- The top of a car scissor jack: it takes the car's sill seam and rests on two arms.
- The arms hang on two level cross pins, 31.5 mm apart, which are the datum. Each pin is 9 mm thick at the front and 6.5 mm at the back.
- The arms are 33.9 mm wide over both and need about 0.3 mm a side. Their teeth sweep 18.4 mm round each pin, and they leave to left and right.
- The seam is 5 mm thick and runs from front to back, midway between the pins. Its seat should lie 40 to 60 mm above them.
- When the jack closes, this piece should land on the lower arms' teeth, whose tips then stand 7.6 mm below the pins, over the lower pivots.
- Load: 11.8 kN down on the seat; up to 14.1 kN along each arm.
- Outdoor use, damp storage. 200,000 a year.

An inverted U of 4 mm S355 straddles the arms. It is blanked, formed, trimmed, pierced and electrocoated. Inside it is 34.5 mm wide, which leaves the 0.3 mm a side.

Each wall takes 7.05 kN from a pin: 196 MPa on the 9 mm hole and 271 MPa on the 6.5 mm one. The holes are pierced after forming, so they line up.

The seat lies 46 mm above the pins, and that height counts in full toward the jack's reach. Four corners rise 4 mm above it and keep the seam from sliding off. The groove between them has a flat floor of about 9.9 mm, enough for a 5 mm seam set down by eye. A second groove crosses it. The corners' sides slope at 38 degrees, which a press can form in thick sheet.

The legs reach 7.56 mm below the pins, so they meet the lower teeth with 0.04 mm left for paint.

CAD program (CadQuery, mm):

```python
"""Saddle."""

import math
import cadquery as cq

RISE = 13
MODULE, TEETH = 3.5, 9
PITCH_R = MODULE * TEETH / 2  # also half the spacing of the rivets
PLAY = 0.3  # between walls
RIVET_PLAY = 0.1  # in holes that are pierced in line after forming
PAINT = 0.04  # on two faces that meet
ARM_T = 2.5
LOWER_W = 39.5
UPPER_W = LOWER_W - 2 * (ARM_T + PLAY)
TOOTH_R = 2.65
SECTOR_T = 4
BASE_T = 3
BASE_W = LOWER_W + 2 * (SECTOR_T + PLAY + BASE_T)
TRIM = 5  # what the pressings have to spare before they are trimmed
SADDLE_T, SADDLE_BEND_R = 4, 3.2
SADDLE_L, SADDLE_W = 48, UPPER_W + 2 * (PLAY + SADDLE_T)
SKIRT, SKIRT_R = 2 * RISE - PITCH_R - TOOTH_R - PAINT, 7  # closed, the legs stand on the first lower teeth
SEAT_H, CORNER_H = 46, 4  # the seat above the rivets, the corners above the seat
SEAM_GROOVE, LONG_GROOVE, GROOVE_R = 12, 10, 3
CORNER_SLOPE, CORNER_PLAN_R, CORNER_R = 38, 8.5, 8
FLUTE_X, FLUTE_R, FLUTE_H = 17, 6, 0.8
SADDLE_PIN = 9
STEP = 1.25


def rivet_holes(pin, z):
    """Holes for two shouldered rivets: the shank's in the front wall, the tail's in the back."""
    holes = cq.Workplane("XZ")
    for d, way in ((pin, 1), (pin - 2 * STEP, -1)):
        holes = holes.union(
            cq.Workplane("XZ")
            .pushPoints([(-PITCH_R, z), (PITCH_R, z)])
            .circle((d + RIVET_PLAY) / 2)
            .extrude(way * BASE_W)
        )
    return holes


def saddle_form(inset):
    """What the saddle's outside (inset 0) or inside (inset SADDLE_T) encloses before it is trimmed; the rivets are at z = 0."""
    seat, length, shift = SEAT_H - inset, SADDLE_L + 2 * TRIM, inset * math.tan(math.radians(CORNER_SLOPE / 2))
    side = length - 2 * shift

    # four raised corners leave a groove each way
    corner = (
        cq.Workplane("XY")
        .placeSketch(cq.Sketch().rect(side, side).vertices().fillet(CORNER_PLAN_R - shift))
        .extrude(CORNER_H, taper=90 - CORNER_SLOPE)
        .val()
    )
    corners = (
        cq.Workplane("XY", origin=(0, 0, seat))
        .rarray(SEAM_GROOVE + length, LONG_GROOVE + length, 2, 2)
        .eachpoint(lambda loc: corner.moved(loc))
    )
    form = (
        cq.Workplane("XY", origin=(0, 0, -SKIRT - TRIM))
        .box(4 * length, 4 * length, seat + SKIRT + TRIM, centered=(True, True, False))
        .union(corners)
    )
    form = form.faces(">Z").edges().fillet(CORNER_R - inset)
    reach = 1.5 * length
    form = form.edges(
        cq.selectors.BoxSelector((-reach, -reach, seat - 0.01), (reach, reach, seat + 0.01))
    ).fillet(GROOVE_R + inset)

    form = form.intersect(cq.Workplane("XY").box(length, SADDLE_W - 2 * inset, 4 * SEAT_H))
    form = (
        form.faces("|Y")
        .edges()
        .filter(lambda e: e.Center().z > seat - 1)
        .fillet(SADDLE_BEND_R + SADDLE_T - inset)
    )

    # a shallow flute runs out at each end
    r = FLUTE_R + inset
    flute = (
        cq.Workplane("XY", origin=(0, 0, SEAT_H + FLUTE_R - FLUTE_H))
        .moveTo(FLUTE_X - r, 0)
        .threePointArc((FLUTE_X - r * math.sqrt(0.5), r * math.sqrt(0.5)), (FLUTE_X, r))
        .lineTo(FLUTE_X + length, r)
        .lineTo(FLUTE_X + length, 0)
        .close()
        .revolve(360, (0, 0, 0), (1, 0, 0))
    )
    return form.cut(flute).cut(flute.mirror("YZ"))


outline = (
    cq.Workplane("XY", origin=(0, 0, -SKIRT))
    .box(SADDLE_L, 2 * SADDLE_W, 2 * SEAT_H, centered=(True, True, False))
    .edges("|Y")
    .fillet(SKIRT_R)
)

saddle = (
    saddle_form(0)
    .cut(saddle_form(SADDLE_T))
    .intersect(outline)
    .cut(rivet_holes(SADDLE_PIN, 0))
)

result = saddle
```
